- Job: enclose a servo motor's wound stator, hold it to the front flange and lead its heat there: about 50 W from the coils, 18 W from the core.
- Datum: mounting face, z rearward, y toward the outlets.
- Core: 76 mm across, bore 43, z 20 to 75, with twelve coils. A 42 mm rotor goes in from behind.
- Flange: 80 mm square, rear face at z 12, with pockets open to the rear down to z 3.
- Four steel tubes, 7 mm across, at (±21.5, ±35), z 10 to 95, carry the tie bolts' force.
- Brake housing: seats on the tubes at z 95; its 73 mm spigot reaches forward to z 91.5.
- Four contact blades leave at z 87.2, 4.3 mm apart, up to y 51. Their cover, with an 18.2 × 7.4 mm foot, stands at y 44.
- M6 screw heads, 10 mm across, at (±31.8, ±31.8) must go in from behind the flange.
- IP55, air to 40 °C. 20,000 a year.

Every gap round the coils must be filled, or air blocks the heat. I transfer-mould a filled, heat-conducting bakelite over core and flange. It flows in between the wires, keys into the flange's pockets and, once cured, does not soften.

The outside is 80 mm across flats. That leaves 2 mm over the core at the flats and 1.5 mm over the tubes. The corners are cut back to 5.12 mm from the screws' axes, which clears the 10 mm heads.

Resin creeps under load, so the body ends at z 94.9, 0.1 mm short of the tubes, and the bolts' force passes through the steel, not the resin. A liquid gasket fills that gap and keeps water out; the tubes' ends stay bare. The rear is bored to 73.04 mm after moulding, true to the flange. The recess runs to z 90.5, 1 mm past the spigot's end. The bore widens toward the rear by 0.55° a side, so that the mandrel draws out.

A pad 33 mm wide and 4 mm high supports the blades. Its pocket, 2.5 mm deep, takes the foot of their cover, which is sealed in with epoxy.

The model, in FreeCAD:

```python
"""Stator body."""

import FreeCAD as App
import Part
from FreeCAD import Vector
from math import atan2, cos, degrees, radians, sin, tan

HALF, EAR, SIDE, KNEE = 40, 26.7, 22, 28.5  # the corners clear the 10 mm head of an ISO 4762 M6
EDGE_R, KNEE_R, SEAM_CHAMFER = 0.6, 3, 0.4
STATOR_Z = 12
HOUSING_Z = 95
LEAD_IN = 0.5
CORNERS = ((1, 1), (-1, 1), (-1, -1), (1, -1))
TIE_X = 21.5
TIE_Y = 35
TIES = [(sx * TIE_X, sy * TIE_Y) for sx, sy in CORNERS]
CAST_DRAFT = 1.5
SKIRT_IN = 71.6
SKIRT_OUT = 76
SKIRT_END = 19.9
SKIRT_ROOT_R = 0.4
POCKET_IN, POCKET_OUT, POCKET_Z, POCKET_DRAFT, RIB_T = 25, 34.3, 3, 3, 4
CORED_D, CORED_X, CORED_Y = 3.5, 35.9, 19.3
TUBE_D = 7
TUBE_Z = 10
TUBE_PROUD = 0.1
TUBE_L, STATOR_END = HOUSING_Z - TUBE_Z, HOUSING_Z - TUBE_PROUD
SLOTS, CORE_D, BORE_D, CORE_Z, SHEET_T, SHEETS = 12, 76, 43, 20, 0.5, 110
CORE_L = SHEET_T * SHEETS
CORE_END = CORE_Z + CORE_L
TOOTH_W, SLOT_IN, SLOT_OUT, SLOT_MOUTH, SEAM_R, SEAM_DEPTH = 6, 23.2, 33, 2.4, 5, 1
LINER_T = 0.25
COIL_GAP = 1.5
COIL_BUILD = 3.6
COIL_PLAY = 0.05
COIL_IN, COIL_OUT = SLOT_IN + LINER_T + COIL_PLAY, SLOT_OUT - LINER_T - COIL_PLAY
FLOOR_T, FLOOR_D, WALL_H, WALL_W, WALL_T, REST_H, REST_W = 2.4, 71.2, 6, 11, 2.2, 7.9, 2.5
PIN_D = 1
PIN_X = 3.5
PIN_Y = COIL_OUT + WALL_T / 2
PIN_SINK = 2.7
PIN_L = 7
WRAP_D = 2
WRAP_H = REST_H - WALL_H
BOARD_T, RING_IN, RING_OUT = 1.6, 47, 72
RING_Z = CORE_END + REST_H
RING_END = RING_Z + BOARD_T
TAB_W, TAB_T, TAB_Z, TAB_FOOT, TAB_TIP, TAB_PITCH = 2.3, 0.8, 86.8, 28, 51, 4.3  # 2.3 x 0.8 blade of a crimp receptacle
TABS = [(k - 1.5) * TAB_PITCH for k in range(4)]  # earth, U, W, V
TAB_BEND = 0.8
LEG_W = 1.3
LEG_L = 1.8
ARM_W = 2.8
ARM_Y = 36.2
LAP_L = 6
SPIGOT_D = 73
SPIGOT_PLAY = 0.04
RECESS_Z = 90.5
BORE_DRAFT = 0.55
PAD_W, PAD_Z, PAD_H, PAD_DRAFT = 33, 77, 4, 3
NECK_W = 18.2
NECK_L = 7.4
BLOCK_Z = TAB_Z + TAB_T / 2
BLOCK_SINK = 2.5
ORIGIN = Vector(0, 0, 0)
AXIS = Vector(0, 0, 1)


def slope(length, angle):
    return length * tan(radians(angle))


def around(shape, start=0):
    """Copies of the shape evenly spaced about z, one for each slot."""
    return [shape.rotated(ORIGIN, AXIS, start + 360 * k / SLOTS) for k in range(SLOTS)]


def rounded_face(corners):
    """A flat face whose corners are (point, radius)."""
    arcs = []
    for k, (point, radius) in enumerate(corners):
        back = (corners[k - 1][0] - point).normalize()
        ahead = (corners[(k + 1) % len(corners)][0] - point).normalize()
        if radius:
            half = back.getAngle(ahead) / 2
            reach = radius / tan(half)
            middle = point + (back + ahead).normalize() * (radius / sin(half) - radius)
            arcs.append((point + back * reach, middle, point + ahead * reach))
        else:
            arcs.append((point, None, point))
    edges = []
    for k, (start, middle, end) in enumerate(arcs):
        last = arcs[k - 1][2]
        if (start - last).Length > 1e-6:
            edges.append(Part.LineSegment(last, start).toShape())
        if middle is not None:
            edges.append(Part.Arc(start, middle, end).toShape())
    return Part.Face(Part.Wire(edges))


def profile(*corners):
    """Half a section to revolve about z: corners (r, z), or (r, z, radius) where rounded."""
    return rounded_face([(Vector(c[0], 0, c[1]), c[2] if len(c) == 3 else 0) for c in corners])


def plate(points, z, height):
    """A prism on the polygon through the points."""
    corners = [Vector(x, y, z) for x, y in points]
    return Part.Face(Part.makePolygon(corners + corners[:1])).extrude(Vector(0, 0, height))


def body_section(z):
    """The body's outline at z: a square whose corners are cut back to clear the mounting screws."""
    quarter = [(HALF, SIDE, EDGE_R), (EAR, KNEE, KNEE_R), (EAR, HALF, EDGE_R)]
    upper = quarter + [(-x, y, r) for x, y, r in quarter[::-1]]
    outline = upper + [(-x, -y, r) for x, y, r in upper]
    return rounded_face([(Vector(x, y, z), r) for x, y, r in outline])


def ring(outer, inner, length):
    return Part.makeCylinder(outer / 2, length).cut(Part.makeCylinder(inner / 2, length))


def make_pocket():
    """The resin in a pocket of the flange, about +y. A rib of the flange lies between two pockets, under each coil."""
    turn, r, depth = radians(180 / SLOTS), 2, STATOR_Z - POCKET_Z
    low, high = POCKET_IN + r, POCKET_OUT - r
    inner, outer = (y * tan(turn) - (RIB_T / 2 + r) / cos(turn) for y in (low, high))
    points = [(-inner, low), (inner, low), (outer, high), (-outer, high)]  # centres of the rounded corners
    centres = [Vector(x, y, 0) for x, y in points]
    side = profile((0, POCKET_Z), (r - slope(depth, POCKET_DRAFT), POCKET_Z), (r, STATOR_Z), (0, STATOR_Z))
    pieces = []
    for k in range(4):
        a, b, c = centres[k - 1], centres[k], centres[(k + 1) % 4]
        along = b - a
        section = side.rotated(ORIGIN, AXIS, degrees(atan2(along.y, along.x)) - 90)
        pieces.append(section.translated(a).extrude(along))
        pieces.append(section.translated(b).revolve(b, AXIS, degrees(along.getAngle(c - b))))
    pocket = plate(points, POCKET_Z, depth).multiFuse(pieces).removeSplitter().Solids[0]
    return pocket.makeFillet(1, [e for e in pocket.Edges if e.CenterOfMass.z < POCKET_Z + 0.01])


def slot_gaps(z, length):
    """What liner and coils leave of the slots."""
    start, mouth = BORE_D / 2 - 2, SLOT_MOUTH - 2 * LINER_T
    gap = Part.makeBox(COIL_GAP, COIL_OUT + 1 - start, length, Vector(-COIL_GAP / 2, start, z))
    gap = gap.fuse(Part.makeBox(mouth, COIL_IN + 0.4 - start, length, Vector(-mouth / 2, start, z))).removeSplitter()
    return around(gap, 180 / SLOTS)


def make_insulator():
    """End cap of the core: a floor under each coil, a lip inside it and a wall outside with a rest for the board."""
    start = BORE_D / 2 - 1
    lip = Part.makeBox(TOOTH_W + 3, COIL_IN - start, WALL_H - FLOOR_T, Vector(-(TOOTH_W + 3) / 2, start, FLOOR_T))
    wall = Part.makeBox(WALL_T, WALL_W, WALL_H - FLOOR_T, Vector(PIN_Y - WALL_T / 2, -WALL_W / 2, FLOOR_T))
    rest = Part.makeBox(WALL_T - 0.4, REST_W, REST_H - WALL_H, Vector(PIN_Y - (WALL_T - 0.4) / 2, -REST_W / 2, WALL_H))
    cap = ring(FLOOR_D, BORE_D, FLOOR_T).cut(slot_gaps(0, FLOOR_T))
    return cap.multiFuse(around(lip) + around(wall) + around(rest)).removeSplitter()


def make_coil():
    """100 turns round the tooth on +y; the winder wraps both ends round their pins. z = 0 is the core's middle."""
    turn, eye, ledge = radians(180 / SLOTS), CORE_L + 2 * FLOOR_T, CORE_L / 2 + WALL_H
    inner, outer = (y * tan(turn) - COIL_GAP / 2 / cos(turn) for y in (COIL_IN, COIL_OUT))
    x, z = outer + 0.2, eye / 2 + COIL_BUILD
    face = rounded_face([(Vector(sx * x, COIL_IN, sz * z), COIL_BUILD + 0.5) for sx, sz in CORNERS])
    coil = face.extrude(Vector(0, COIL_OUT - COIL_IN, 0))
    coil = coil.common(plate([(-inner, COIL_IN), (inner, COIL_IN), (outer, COIL_OUT), (-outer, COIL_OUT)], -eye, 2 * eye))
    ends = []
    for x in (-PIN_X, PIN_X):
        ends.append(Part.makeBox(0.5, 3, 0.7, Vector(x - 0.25, PIN_Y - 3, ledge)))
        ends.append(Part.makeCylinder(WRAP_D / 2, WRAP_H, Vector(x, PIN_Y, ledge)))
    return coil.multiFuse(ends).removeSplitter()


def blade_side():
    """The right edge of a blade along +y: a waist by which the resin holds it, and a lead-in at its tip."""
    w, waist = TAB_W / 2, HALF - 1
    return [(w, waist), (w - 0.2, waist + 0.4), (w - 0.2, waist + 1.4), (w, waist + 1.8), (w, TAB_TIP - 1), (w - 0.5, TAB_TIP)]


def bent_strip(width, drop):
    """A quarter bend towards +x and the leg under it: the leg's back is at 0, and the strip's underside is z = 0."""
    outside = TAB_BEND + TAB_T
    side = profile((0, -drop), (0, TAB_T, outside), (outside, TAB_T), (outside, 0), (TAB_T, 0, TAB_BEND), (TAB_T, -drop))
    return side.translated(Vector(0, -width / 2, 0)).extrude(Vector(0, width, 0))


def make_terminal():
    """A blade whose leg stands in a slot of the connection board, on two shoulders."""
    right, drop = [(TAB_W / 2, TAB_FOOT + TAB_T + TAB_BEND), *blade_side()], TAB_Z - RING_END
    blade = plate(right + [(-x, y) for x, y in right[::-1]], 0, TAB_T)
    strip = bent_strip(TAB_W, drop).rotated(ORIGIN, AXIS, 90).translated(Vector(0, TAB_FOOT, 0))
    leg = Part.makeBox(LEG_W, TAB_T, LEG_L, Vector(-LEG_W / 2, TAB_FOOT, -drop - LEG_L))
    return blade.multiFuse([strip, leg]).removeSplitter()


def earth_outline(start):
    """The earth terminal in the flat, from x = start: an arm that passes outside the connection board, and the blade."""
    x, low, high, knee = TABS[0], TIE_Y - ARM_W / 2, TIE_Y + ARM_W / 2, 7 - TIE_X
    return [(start, low), (knee, low), (x - TAB_W, ARM_Y), (x + TAB_W / 2, ARM_Y), *[(x + w, y) for w, y in blade_side()], *[(x - w, y) for w, y in blade_side()[::-1]],
            (x - TAB_W - 0.6, ARM_Y + ARM_W), (knee - 0.6, high), (start, high)]


def make_earth_terminal():
    """One piece from the earth wire's receptacle to a spacer tube, on which its leg is brazed."""
    back = TUBE_D / 2 - TIE_X
    blade = plate(earth_outline(back + TAB_T + TAB_BEND), 0, TAB_T)
    strip = bent_strip(ARM_W, LAP_L).translated(Vector(back, TIE_Y, 0))
    braze = Part.makeBox(1, ARM_W, LAP_L - TAB_BEND, Vector(back - 1, TIE_Y - ARM_W / 2, -LAP_L))
    return blade.multiFuse([strip, braze]).removeSplitter()


def wound_core():
    """The room that skirt, core, tubes, insulators, coils, pins, board and terminals take in the mould."""
    rim, bore, ledge, floor = CORE_D / 2, BORE_D / 2, FLOOR_D / 2 - 0.5, CORE_Z - FLOOR_T
    root, neck = (SKIRT_IN / 2 - slope(SKIRT_END - z, CAST_DRAFT) for z in (STATOR_Z, floor))

    # the flange's skirt reaches round the coils to the core, so that their heat goes into the machine
    core = profile((root, STATOR_Z - 1), (SKIRT_OUT / 2 + 0.5, STATOR_Z - 1), (SKIRT_OUT / 2 + 0.5, STATOR_Z), (SKIRT_OUT / 2, STATOR_Z, SKIRT_ROOT_R),
                   (rim, CORE_END), (bore, CORE_END), (bore, CORE_Z), (ledge, CORE_Z), (ledge, floor), (neck, floor), (root, STATOR_Z))
    core = core.rotated(ORIGIN, AXIS, degrees(atan2(TIE_Y, TIE_X))).revolve(ORIGIN, AXIS, 360)
    groove = Part.makeCylinder(SEAM_R, CORE_L, Vector(rim + SEAM_R - SEAM_DEPTH, 0, CORE_Z))
    core = core.cut(slot_gaps(CORE_Z, CORE_L) + [groove, groove.rotated(ORIGIN, AXIS, 180)])

    tubes = [Part.makeCylinder(TUBE_D / 2, TUBE_L, Vector(x, y, TUBE_Z)) for x, y in TIES]
    seam = Part.makeBox(TUBE_D / 2 + 1, TUBE_D - 1.5, CORE_L, Vector(-TUBE_D / 2 - 1, -(TUBE_D - 1.5) / 2, CORE_Z))
    seams = [seam.rotated(ORIGIN, AXIS, degrees(atan2(y, x))).translated(Vector(x, y, 0)) for x, y in TIES]  # the weld seams beside the tubes
    core = core.multiFuse(tubes + seams).removeSplitter()

    # the films of resin between flange, insulator and core are left out
    films = around(Part.makeBox(WALL_T - 0.4, REST_W, CORE_Z - REST_H - STATOR_Z, Vector(PIN_Y - (WALL_T - 0.4) / 2, -REST_W / 2, STATOR_Z)))
    films += around(Part.makeBox(WALL_T + 1, WALL_W, WALL_H - FLOOR_T, Vector(PIN_Y, -WALL_W / 2, CORE_Z - WALL_H)))
    cap = make_insulator()
    caps = [cap.translated(Vector(0, 0, CORE_END)), cap.rotated(ORIGIN, Vector(0, 1, 0), 180).translated(Vector(0, 0, CORE_Z))]
    board = ring(RING_OUT, RING_IN, BOARD_T).translated(Vector(0, 0, RING_Z))
    core = core.multiFuse(caps + films + [board]).removeSplitter()

    core = core.multiFuse(around(make_coil().translated(Vector(0, 0, CORE_Z + CORE_L / 2)))).removeSplitter()

    pins = []
    for x in (-PIN_X, PIN_X):  # start and finish of each coil
        pins += around(Part.makeCylinder(PIN_D / 2, PIN_L - PIN_SINK, Vector(x, PIN_Y, CORE_END + WALL_H)))
    core = core.multiFuse(pins).removeSplitter()

    blade = make_terminal()
    blades = [blade.translated(Vector(x, 0, TAB_Z)) for x in TABS[1:]] + [make_earth_terminal().translated(Vector(0, 0, TAB_Z))]
    return core.multiFuse(blades).removeSplitter()


def stator_shape():
    """The outside, the pad, the bore, and the recess for the housing's spigot."""
    rear, bore, lip, c = (SPIGOT_D + SPIGOT_PLAY) / 2, BORE_D / 2, CORE_Z - WALL_H, LEAD_IN
    body = body_section(STATOR_Z).extrude(Vector(0, 0, STATOR_END - STATOR_Z))
    body = body.makeChamfer(SEAM_CHAMFER, [e for e in body.Edges if e.CenterOfMass.z > STATOR_END - 0.01])

    # the resin keys into the flange's pockets
    depth = STATOR_Z - POCKET_Z
    keys = around(make_pocket(), 180 / SLOTS)
    for sx, sy in CORNERS:  # the thick corners are cored out
        keys.append(Part.makeCone(CORED_D / 2 - slope(depth, CAST_DRAFT), CORED_D / 2, depth, Vector(sx * CORED_X, sy * CORED_Y, POCKET_Z)))

    outlines = []
    for y, inset in ((HALF - SEAM_CHAMFER, 0), (HALF + PAD_H, slope(PAD_H, PAD_DRAFT))):
        x, low, high = PAD_W / 2 - inset, PAD_Z + inset, STATOR_END + 1
        outlines.append(Part.makePolygon([Vector(-x, y, low), Vector(x, y, low), Vector(x, y, high), Vector(-x, y, high), Vector(-x, y, low)]))
    pad = Part.makeLoft(outlines, True, True)
    pad = pad.common(Part.makeBox(2 * HALF, HALF, STATOR_END, Vector(-HALF, HALF / 2, 0)))  # flush with the body's end
    body = body.multiFuse(keys + [pad]).removeSplitter()

    # seat of the power block
    width, length = NECK_W + 0.1, NECK_L + 0.1
    seat = Part.makeBox(width, 2 * BLOCK_SINK, length, Vector(-width / 2, HALF + PAD_H - BLOCK_SINK, BLOCK_Z - length / 2))
    body = body.cut(seat)

    room = profile((0, STATOR_Z), (bore, STATOR_Z), (bore, lip), (bore + 0.1, lip), (bore + 0.1 + slope(RECESS_Z - lip, BORE_DRAFT), RECESS_Z), (rear, RECESS_Z),
                   (rear, STATOR_END - c), (rear + c, STATOR_END), (0, STATOR_END))
    return body.cut(room.revolve(ORIGIN, AXIS, 360)).removeSplitter()


result = stator_shape().cut(wound_core()).removeSplitter()
Part.show(result)
```
